Closes the motor side of a robot reducer and carries its input bearing. All depths from the joint with the case.

- Case: spigot 124 h5, 10 mm long, with an O-ring in a groove from 3.5 to 6.2 mm, which seals against this part's bore; sixteen M6 bolts, grade 12.9, at 15 N m on a 135 mm circle, heads bearing on this part; two M6 screws between them hold it before mounting
- Carrier, 100 mm across, turns up to 15 mm deep
- Ball bearing 42 × 9 mm from 24 to 33 mm, put in from inside
- Shaft: a 27 mm shoulder before the bearing, and a circlip behind it that sweeps 32.7 mm across from 33 to 34.2 mm
- Shaft seal 37 × 7 mm from 36 mm, put in from outside
- Motor adapter: pilot 56 H7, 3 mm deep, floor at 50 mm; six M4 screws at radius 24.5 mm reach in to 29 mm
- A clamp on the shaft turns inside this part's end: 37 mm across from 46 mm on, and its screw's head sweeps 39.6 mm from 48.5 mm on
- Grease can be filled in
- Display units show bearing and seal
- 160 mm diameter at most; 1,500 a year

The bolt heads choose the metal. At 15 N m each pulls about 12.5 kN on 34 mm², or 370 MPa, which grey iron bears and aluminium would not. It is sand cast and turned all over, with pilot and bearing seat in one chucking so that the shaft runs true to the case.

A 145 × 15 mm rim takes the bolts. Behind it a dome and a cone narrow to a 55.98 mm neck. The inner wall stands at 20 mm, 5 mm clear of the carrier. A circlip holds the bearing from inside, and a 34 mm lip separates it from the seal.

The neck's mouth is 40 mm across, for the clamp. An M8 × 1 port with a spot face takes the grease plug.

Display units lose a 102° sector, and with it one adapter screw. Their neck is also cut flat, 13 mm from the axis, from 37 mm on. That cut opens the seal's seat, so closed units leave it out too. The M4 threads start below it, in whole metal.

The part in build123d (millimetres):

```python
"""Cover of a display unit. A closed one leaves out the sector and the flat, and has all six adapter screw holes."""

import math
from build123d import *

TAP_DRILL = {4: 3.3, 5: 4.2, 6: 5, 8: 6.8, 10: 8.5}
CLEARANCE = {4: 4.5, 6: 6.6, 8: 9}
DRILL_POINT = 140
BREAK = 0.3  # chamfer on the mouth of a hole
LEAD_IN = 0.5  # chamfer on a seat
INPUT_OD = 42
INPUT_W = 9
INPUT_HOUSING_D = INPUT_OD + 0.02
INPUT_SEAL_OD = 37
NECK_CLIP = (44.5, 1.75, 5.9, 4.1, 2.5, 8.5)  # DIN 472 42 x 1.75; closed, its lugs pass the shaft's shoulder
CLIP_PLAY = 0.1  # a groove is so much wider than its clip
PILOT_D = 124
FLANGE_D = 145
SPIGOT_L = 10
SEAL_SEAT = 7.5
BOLTS, BOLT_CIRCLE, BOLT = 16, 135, 6  # the arm's M6 bolts, grade 12.9 at 15 N m, which bear on the iron cover
COVER_SCREW_ANGLE = 3.5 * 360 / BOLTS
RIM_T, STEP_Z = 15, 16.5
DOME_D, DOME_Z = 117, 27.5
CONE_D, CONE_Z, CONE_BLEND, NECK_D, COVER_L = 84, 43.5, 3, 56, 50
NECK_PLAY = 0.02
NECK_MOUTH_D = 40
ROOM_D, ROOM_Z = 106, 20
BEARING_Z, LIP_D, LIP_W = 24, 34, 3
INPUT_SEAL_Z = BEARING_Z + INPUT_W + LIP_W
SECTOR_ANGLE, NECK_FLAT, FLAT_Z = 51, 13, 37
PLUG_D = 8
PLUG_R = 48
PLUG_ANGLE = -68
PLUG_FACE_D, PLUG_FACE_Z = 13, DOME_Z - 0.5  # spot face to DIN 3852 for the sealing ring
NECK_SCREW = 4
NECK_SCREW_R = 24.5
NECK_SCREW_ANGLES = (30, 60, 120, 210, 240, 300)
NECK_THREAD_L, NECK_DRILL_L = 9.5, 11.5  # the threads begin under the flat, in whole metal; the screws, at 3 N m, go 8 deep
COVER_OUTSIDE = [(FLANGE_D, 0, BREAK), (FLANGE_D, RIM_T, -1), (PILOT_D, RIM_T), (PILOT_D, STEP_Z, BREAK), (DOME_D, STEP_Z), (DOME_D, DOME_Z, -1),
                 (CONE_D, DOME_Z, -CONE_BLEND), (NECK_D - NECK_PLAY, CONE_Z, -CONE_BLEND), (NECK_D - NECK_PLAY, COVER_L, BREAK)]
COVER_INSIDE = [(PILOT_D, 0, 1), (PILOT_D, SPIGOT_L + 0.5), (ROOM_D, SPIGOT_L + 0.5, LEAD_IN), (ROOM_D, ROOM_Z, -2),
                (INPUT_HOUSING_D, ROOM_Z, LEAD_IN), (INPUT_HOUSING_D, BEARING_Z + INPUT_W), (LIP_D, BEARING_Z + INPUT_W), (LIP_D, INPUT_SEAL_Z),
                (INPUT_SEAL_OD, INPUT_SEAL_Z), (INPUT_SEAL_OD, INPUT_SEAL_Z + SEAL_SEAT), (NECK_MOUTH_D, INPUT_SEAL_Z + SEAL_SEAT + 3), (NECK_MOUTH_D, COVER_L)]


def polar(radius, angle):
    return radius * math.cos(math.radians(angle)), radius * math.sin(math.radians(angle))


BOLT_HOLES = [polar(BOLT_CIRCLE / 2, k * 360 / BOLTS) for k in range(BOLTS)]
COVER_SCREWS = [polar(BOLT_CIRCLE / 2, COVER_SCREW_ANGLE + k * 180) for k in range(2)]
SPARE_HOLES = [polar(BOLT_CIRCLE / 2, COVER_SCREW_ANGLE + 90 + k * 180) for k in range(2)]  # the cover also fits a quarter turn on
NECK_SCREWS = [polar(NECK_SCREW_R, angle) for angle in NECK_SCREW_ANGLES if angle > SECTOR_ANGLE]  # the sixth falls in the open sector
PLUG = polar(PLUG_R, PLUG_ANGLE)


def half_section(points):
    """The closed profile of a turned piece, with its chamfers and radii."""
    with BuildSketch(Plane.XZ) as section:
        with BuildLine():
            Polyline(*[(p[0] / 2, p[1]) for p in points], close=True)
        make_face()
        for d, z, edge in (p for p in points if len(p) == 3):
            corner = section.vertices().sort_by_distance((d / 2, z, 0))[0]
            if edge > 0:
                chamfer(corner, edge)
            else:
                fillet(corner, -edge)
    return section.sketch


def ring_section(bore, outside, z, width, edge=0):
    corners = [(outside, z), (outside, z + width), (bore, z + width), (bore, z)]
    return half_section([(*corner, edge) if edge else corner for corner in corners])


def groove_section(clip, seat_d, z):
    """A circlip's groove in a shaft or a bore, from z on."""
    inside = seat_d + math.copysign(1, seat_d - clip[0])
    return ring_section(min(clip[0], inside), max(clip[0], inside), z, clip[1] + CLIP_PLAY)


def point_length(d):
    return d / 2 / math.tan(math.radians(DRILL_POINT / 2))


def blind_hole(d, depth, drill_d, drill_depth, mouth=BREAK):
    """The room of a tapped or reamed hole, from z = 0 down, with its drill's point."""
    with BuildPart() as room:
        revolve(half_section([(0, 0), (d + 2 * mouth, 0), (d, -mouth), (d, -depth), (drill_d, -depth), (drill_d, -drill_depth),
                              (0, -drill_depth - point_length(drill_d))]), Axis.Z)
    return room.part


def through_hole(d, length, top=BREAK, bottom=BREAK):
    """The room of a hole from z = 0 up, with a chamfer at each mouth."""
    with BuildPart() as room:
        revolve(half_section([(0, 0), *([(d + 2 * bottom, 0)] if bottom else []), (d, bottom), (d, length - top),
                              *([(d + 2 * top, length)] if top else []), (0, length)]), Axis.Z)
    return room.part


with BuildPart() as cover:
    revolve(half_section(COVER_OUTSIDE + COVER_INSIDE[::-1]), Axis.Z)
    revolve(groove_section(NECK_CLIP, INPUT_OD, BEARING_Z - NECK_CLIP[1] - CLIP_PLAY), Axis.Z, mode=Mode.SUBTRACT)
    with Locations(*BOLT_HOLES, *COVER_SCREWS, *SPARE_HOLES):
        add(through_hole(CLEARANCE[BOLT], RIM_T, BREAK, 0), mode=Mode.SUBTRACT)
    with Locations(*[(x, y, FLAT_Z) for x, y in NECK_SCREWS]):
        add(through_hole(CLEARANCE[NECK_SCREW], COVER_L - FLAT_Z, BREAK, 0), mode=Mode.SUBTRACT)
        add(blind_hole(NECK_SCREW, NECK_THREAD_L, TAP_DRILL[NECK_SCREW], NECK_DRILL_L, (CLEARANCE[NECK_SCREW] - NECK_SCREW) / 2), mode=Mode.SUBTRACT)
    with Locations((*PLUG, STEP_Z)):
        add(through_hole(PLUG_D, PLUG_FACE_Z - STEP_Z, BREAK, 0), mode=Mode.SUBTRACT)
    with Locations((*PLUG, COVER_L)):
        Hole(PLUG_FACE_D / 2, COVER_L - PLUG_FACE_Z)
    with BuildSketch(Plane.XY.offset(STEP_Z)):  # the sector that lays the input bearing and seal open
        Polygon((0, 0), polar(FLANGE_D, -SECTOR_ANGLE), polar(FLANGE_D, SECTOR_ANGLE), align=None)
    extrude(amount=COVER_L, mode=Mode.SUBTRACT)
    with Locations((NECK_FLAT, 0, FLAT_Z)):
        Box(FLANGE_D, FLANGE_D, COVER_L, align=(Align.MIN, Align.CENTER, Align.MIN), mode=Mode.SUBTRACT)

result = cover.part
```
